Pressing a reel's thumb bar moves this part 7 mm down along a plate, with up to 15 N; it must lift a spring-loaded yoke by at least 2 mm, latch it there, and let go when pushed back up. From the spool's axis (rearward, up) and the plate's face, it is guided by 3.6 mm posts at 8.5, ±12 and driven by a 2 x 3 mm pin at 24, 0; the yoke rests 1.1 mm up, with a 1.7 mm cross rod at 8.5, 0 in a window 4.6 mm wide, from 3.5 below to 8 above. It carries a 1 mm pawl with a 3.15 mm bore at −7.3, 23.8, 1.4 mm up, under a 1.7 x 4 x 0.3 mm washer, and anchors two springs, 2.9 mm up, at 11.6, 23.8 (for the pawl's tail) and 14.3, −14.3; 40,000 a year, greased.

Ramp, pivot and pegs at several heights on one thin body would mean much milling. Die-cast in zinc, they come out in one shot; nickel plating protects them.

The body is 1.1 mm thick and fills the space under the yoke. Two slots, 3.85 mm wide, let it travel 7 mm on the posts. The ramp is 4 mm wide and climbs at 25 degrees to a crest rounded to 1 mm, which lifts the yoke 2.55 mm. Behind it a 33 degree slope lets the rod drop 0.35 mm, and that holds the slider down until it is pushed back.

The pawl lies on a 4.6 mm seat and swings on a 3 mm pivot whose shoulder stands 0.15 mm above it. The washer is staked down on that shoulder, so the pawl stays free. Pegs of 1.6 mm hold the springs. Under the pawl's spring the arm dips to 0.7 mm for the hook, and is widened from 3.4 to 5 mm there.

The part in OpenSCAD (millimetres):

```openscad
// Slider. The heads of its pegs are drawn as staked: 1.5 times a peg's diameter, and 0.4 high.

$fn = 96;
eps = 0.01;

BEAD_H = 0.4;  // height of a staked bead
HALF = 17.5;  // half the room between the reel's two side rings; the plate lies on one of them
RING_T = 1.2;
RING_X = HALF + RING_T;
BAR_U = 23;
TONGUE_T = 2;
PIN_W = 3;
STROKE = 7;
PLATE_T = 1;
PLATE_X = RING_X + PLATE_T;
POST_COLLAR = [6, 0.5];
SHAFT_X = PLATE_X + POST_COLLAR[1];
SHAFT_FLANGE = [11, 0.7];
RATCHET_X = SHAFT_X + SHAFT_FLANGE[1];
RATCHET_T = 1.2;
SLIDER_T = 1.1;
SLIDER_W = 7.4;
YOKE_U = 8.5;
YOKE_V = 12;
YOKE_POST_D = 3.6;

// lifts the yoke 2.55; its rod latches 0.35 lower, behind the crest
RAMP_W = 4;
RAMP_V = 0.2;
RAMP_END = 7.5;
RAMP_H = 2.7;
RAMP_ANGLE = 25;
LATCH_ANGLE = 33;
CREST_R = 1;

TRIP_U = -7.3;
TRIP_V = 23.8;
TRIP_PIVOT = 3;
TRIP_T = 1;

// the pawl lies on a seat, with this play round and along its pivot
TRIP_X = RATCHET_X + RATCHET_T - TRIP_T;
TRIP_SEAT = 4.6;
TRIP_PLAY = 0.15;

SHOULDER_X = TRIP_X + TRIP_T + TRIP_PLAY;  // a washer is staked down on the pivot's shoulder, so that the pawl stays free
PIVOT_WASHER_T = 0.3;

// the slider's arm dips under the trip spring's hook, and is wider there
LINK_W = 3.4;
DIP_U = 2;
DIP_L = 5;
DIP_W = 5;
DIP_T = 0.7;

TRIP_POSTS = [[0, 13.4], [14.3, 5.5]];

// where the two extension springs are hooked
HOOK_D = 1.6;
HOOK_X = 22.6;
HOOK_W = 0.8;
HOOK_PEGS = [[11.6, TRIP_V], [TRIP_POSTS[1][0], -14.3]];

YOKE_POSTS = [[YOKE_U, YOKE_V], [YOKE_U, -YOKE_V]];
SLIDER_PEGS = concat(
    [[[TRIP_U, TRIP_V], SHOULDER_X + PIVOT_WASHER_T - PLATE_X]],
    [for (p = HOOK_PEGS) [p, HOOK_X + HOOK_W / 2 - PLATE_X]]
);  // place, height
head = [1.5, BEAD_H];

pin = BAR_U + TONGUE_T / 2;
crest = RAMP_V + RAMP_H / tan(RAMP_ANGLE);

// slot of width d, its ends centred on a and b
module slot(a, b, d) {
    hull()
        for (p = [a, b])
            translate(p) circle(d = d);
}

module rounded_rect(size, r) {
    offset(r = r) offset(delta = -r) square(size, center = true);
}

module outline() {
    translate([YOKE_U - SLIDER_W / 2, -YOKE_V - 4])
        square([SLIDER_W, YOKE_V + 4 + TRIP_V]);
    polygon([[YOKE_U, -7], [pin, -3.3], [pin, 3.3], [YOKE_U, 3.3]]);
    translate([pin, 0]) circle(r = 3.3);

    slot([TRIP_U, HOOK_PEGS[0][1]], HOOK_PEGS[0], LINK_W);
    slot([YOKE_U, HOOK_PEGS[1][1]], HOOK_PEGS[1], LINK_W);

    translate([DIP_U, TRIP_V + (DIP_W - LINK_W) / 2])
        slot([-DIP_L / 2, 0], [DIP_L / 2, 0], DIP_W);
}

module yoke_slots() {
    for (p = YOKE_POSTS)
        slot(p, p + [0, STROKE], YOKE_POST_D + 0.25);
}

module pin_hole() {
    translate([pin, 0])
        rounded_rect([TONGUE_T + 0.4, PIN_W + 0.25], 0.2);
}

module dip() {
    translate([DIP_U, TRIP_V, DIP_T + SLIDER_T / 2])
        rotate([90, 0, 0])
            linear_extrude(2 * DIP_W, center = true)
                rounded_rect([DIP_L, SLIDER_T], 0.3);
}

module ramp() {
    // centre of the crest's rounding, on the bisector of the two slopes
    bisector = 90 + (RAMP_ANGLE - LATCH_ANGLE) / 2;
    centre = [crest, RAMP_H]
        - CREST_R / cos((RAMP_ANGLE + LATCH_ANGLE) / 2) * [cos(bisector), sin(bisector)];

    translate([YOKE_U - RAMP_W / 2, 0, SLIDER_T])
        rotate([90, 0, 90])
            linear_extrude(RAMP_W)
                polygon(concat(
                    [
                        [RAMP_V, 0],
                        [RAMP_V, -eps],
                        [RAMP_END + 0.1, -eps],
                        [RAMP_END + 0.1, 0],
                        [RAMP_END, RAMP_H - (RAMP_END - crest) * tan(LATCH_ANGLE)]
                    ],
                    [for (a = [90 - LATCH_ANGLE : 2 : 90 + RAMP_ANGLE])
                        centre + CREST_R * [cos(a), sin(a)]]
                ));
}

module pivot() {
    translate([TRIP_U, TRIP_V, 0]) {
        cylinder(d = TRIP_SEAT, h = TRIP_X - PLATE_X);
        cylinder(d = TRIP_PIVOT, h = SHOULDER_X - PLATE_X);
    }
}

module peg(height) {
    cylinder(d = HOOK_D, h = height + eps);
    translate([0, 0, height])
        cylinder(d = head[0] * HOOK_D, h = head[1]);
}

module slider() {
    difference() {
        linear_extrude(SLIDER_T)
            difference() {
                outline();
                yoke_slots();
                pin_hole();
            }
        dip();
    }
    ramp();
    pivot();
    for (p = SLIDER_PEGS)
        translate(p[0]) peg(p[1]);
}

slider();
```
